Batteries go in and out through an opening in the upper nose shell of a small delivery aircraft, and this part closes it flush. Stations run aft from the nose tip. The opening is 90 mm wide at station 78, 178 at 195 and 200 at 420, with corner radii of 30, 300 and 14. The 1.5 mm shell follows a supplied surface, whose crown is 87, 112, 125 and 124 mm above the shell's parting plane at stations 115, 190, 270 and 360. A ledge lies under the rim; its underside is 4.8 mm below the outer surface, and at the front it ends at station 95. Two M3 inserts sit at station 409, 62 mm either side of the centreline. Air at 25 m/s may suck the part outward with 25 N. It is opened by hand at every battery change; 60 are needed a year.

The hatch must follow a double-curved shell, hold at the front without a tool, and give fingers a grip. Sintered PA12 makes skin, hook and grips in one piece, and 60 a year don't justify a mould.

The skin is 1.5 mm like the shell round it, with a gap of 0.6 mm to the opening. At the front a tongue 14 mm wide reaches 7 mm under the ledge, so only the rear needs screws: two M3 through 3.4 mm holes at station 409. Suction of 25 N is shared by the tongue and both screws.

To open it, the user draws the two screws, lifts the rear edge and pulls the tongue out backwards. Two tabs beside the screws serve for that. Each is 20 mm long, 2.4 mm thick and 8 mm high, with a 4 mm bead along the top so that fingertips don't slip.

The part in CadQuery (millimetres):

```python
"""Nose hatch."""

import math
import cadquery as cq

UPPER = 1
RIM = 0.095  # half the glue line between two formed shells
POD_WALL = 1.5
POD_DRAFT = 3
POD_END, COWL_END = 1000, 1085
POD_ROWS = [  # station, half width, height above and below the parting, fullness above and below
    (0, 8, 7, 7, 2, 2),
    (15, 20, 20, 18, 2, 2.1),
    (57, 46, 54, 41, 2.1, 2.3),
    (115, 73, 87, 63, 2.2, 2.6),
    (190, 95, 112, 81, 2.3, 3),
    (270, 108, 125, 94, 2.4, 3.3),
    (360, 115, 124, 103, 2.6, 3.6),
    (450, 117, 115, 108, 2.8, 3.8),
    (560, 117, 108, 113, 3, 3.9),
    (660, 114, 101, 115, 3, 3.9),
    (760, 103, 91, 103, 2.8, 3.5),
    (860, 83, 78, 78, 2.5, 2.9),
    (950, 62, 61, 55, 2.2, 2.3),
    (1000, 52, 51, 46, 2.1, 2.1),
    (1085, 35, 34, 34, 2, 2),
]
HATCH_GAP = 0.6
LIP_T = 3.2
LIP_END = 10
NOSE_HATCH = [(45, 78, 30), (89, 195, 300), (100, 420, 14)]  # half width, station, corner radius
NOSE_HATCH_SCREWS = [(62, 409), (-62, 409)]
TAB_X, TAB_Y, TAB_L, TAB_T, TAB_H = 73, 404, 20, 2.4, 8  # the nose hatch's finger tabs


def between(rows, at):
    """The row at a station, on curves that pass through the given rows and never overshoot them."""
    steps = [b[0] - a[0] for a, b in zip(rows, rows[1:])]
    rates = [[(v - u) / h for u, v in zip(a, b)] for a, b, h in zip(rows, rows[1:], steps)]
    slopes = [rates[0], *([2 * p * q / (p + q) if p * q > 0 else 0 for p, q in zip(a, b)] for a, b in zip(rates, rates[1:])), rates[-1]]
    k = min(max(sum(r[0] <= at for r in rows) - 1, 0), len(steps) - 1)
    t, h = (at - rows[k][0]) / steps[k], steps[k]
    return [(1 + 2 * t) * (1 - t) ** 2 * a + t * (1 - t) ** 2 * h * p + t * t * (3 - 2 * t) * b + t * t * (t - 1) * h * q
            for a, b, p, q in zip(rows[k], rows[k + 1], slopes[k], slopes[k + 1])]


def lines(*points):
    return [cq.Edge.makeLine(a, b) for a, b in zip(points, points[1:])]


def pod_point(y, turn, side, wall=0):
    """A point of the pod's skin, turn radians round from the port parting, or of a surface wall inside it."""
    if wall:
        along = pod_point(y + 1, turn, side) - pod_point(y - 1, turn, side)
        around = pod_point(y, min(turn + 0.01, math.pi), side) - pod_point(y, max(turn - 0.01, 0), side)
        normal = along.cross(around).normalized() * -side
        flat = cq.Vector(normal.x, 0, normal.z)
        return pod_point(y, turn, side) + flat * (wall / flat.Length ** 2)
    _, half, top, belly, n_top, n_belly = between(POD_ROWS, y)
    high, n = (top, n_top) if side == UPPER else (belly, n_belly)
    c, s = math.cos(turn), math.sin(turn)
    r = (abs(c) ** n + abs(s) ** n) ** (-1 / n)
    return cq.Vector((half - math.tan(math.radians(POD_DRAFT)) * high * r * s) * r * c, y, side * high * r * s)


def pod_half(side, wall=0, sink=-RIM):
    """Half the pod, or the room wall inside its skin; its flat face lies sink beyond the parting."""
    sections = []
    for k in range(36):
        y = -2 + (COWL_END + 4) * (k / 35) ** 1.4
        curve = [pod_point(y, i * math.pi / 16, side, wall) for i in range(17)]
        curve[0], curve[-1] = (cq.Vector(p.x, y, -side * min(sink, 0.5)) for p in (curve[0], curve[-1]))
        foot = [cq.Vector(p.x, y, -side * sink) for p in (curve[-1], curve[0])] if sink > 0.5 else []
        skin = cq.Edge.makeSpline(curve, parameters=list(range(len(curve))))
        sections.append(cq.Wire.assembleEdges([skin, *lines(curve[-1], *foot, curve[0])]))
    return cq.Workplane(obj=cq.Solid.makeLoft(sections))


def pod_height(x, y, side, wall=0):
    """The height of the skin over a point of the parting plane."""
    low, high = 0, math.pi / 2
    for _ in range(24):
        turn = (low + high) / 2
        low, high = (turn, high) if pod_point(y, turn, side, wall).x > abs(x) else (low, turn)
    return pod_point(y, turn, side, wall).z


def pod_normal(x, y, side):
    return cq.Vector(pod_height(x - 1, y, side) - pod_height(x + 1, y, side), pod_height(x, y - 1, side) - pod_height(x, y + 1, side), 2).normalized() * side


def opening(rows, height, side=0, end=0):
    """A block over the plan of a hatch opening, grown at its sides and ends."""
    corners = [(half + side, y + end * ((k == len(rows) - 1) - (k == 0)), r) for k, (half, y, r) in enumerate(rows)]
    outline = [(x, y) for x, y, _ in corners] + [(-x, y) for x, y, _ in corners[::-1]]
    plan = cq.Workplane("XY").polyline(outline).close().extrude(height)
    for _, y, r in corners:
        plan = plan.edges("|Z").filter(lambda e: abs(e.Center().y - y) < 0.01).fillet(r + side)
    return plan


def pod_shell(side):
    length = cq.Workplane("XY").box(300, POD_END, 300).translate((0, POD_END / 2, 0))
    return pod_half(side).cut(pod_half(side, POD_WALL, 5)).intersect(length)


def hatch(rows, screws):
    cover = pod_shell(UPPER).intersect(opening(rows, 150, -HATCH_GAP, -HATCH_GAP))
    for x, y in screws:
        way = pod_normal(x, y, UPPER)
        start = cq.Vector(x, y, pod_height(x, y, UPPER)) - way * 5
        cover = cover.cut(cq.Workplane(obj=cq.Solid.makeCylinder(3.4 / 2, 10, start, way)))
    return cover


def under(y, wall):
    return y, pod_height(7, y, UPPER, wall)


edge = NOSE_HATCH[0][1] + LIP_END + 7
_, catch = under(edge, POD_WALL + LIP_T + 0.5)
cover = hatch(NOSE_HATCH, NOSE_HATCH_SCREWS)

# the tongue that hooks under the lip
tongue = (
    cq.Workplane("YZ")
    .polyline([
        (edge - 7, catch - 7), (edge - 6, catch - 9), under(edge + 6, 7), under(edge + 24, 2.5),
        under(edge + 24, 0.9), under(edge + 13, 0.9), under(edge + 2, 0.9), (edge + 2, catch + 2),
    ])
    .close()
    .extrude(7, both=True)
)
cover = cover.union(tongue)

for x in (TAB_X, -TAB_X):
    out = pod_normal(x, TAB_Y, UPPER)
    across = out.cross(cq.Vector(0, 1, 0))
    tab = (
        cq.Workplane(cq.Plane((x, TAB_Y, pod_height(x, TAB_Y, UPPER)), across, across.cross(out)))
        .moveTo(0, (TAB_H - 1 - POD_WALL) / 2)
        .rect(TAB_T, TAB_H - 1)
        .extrude(TAB_L / 2, both=True)
        .moveTo(0, TAB_H - 2)
        .circle(2)  # a bead for the fingertips
        .extrude(TAB_L / 2, both=True)
    )
    cover = cover.union(tab)

result = cover
```
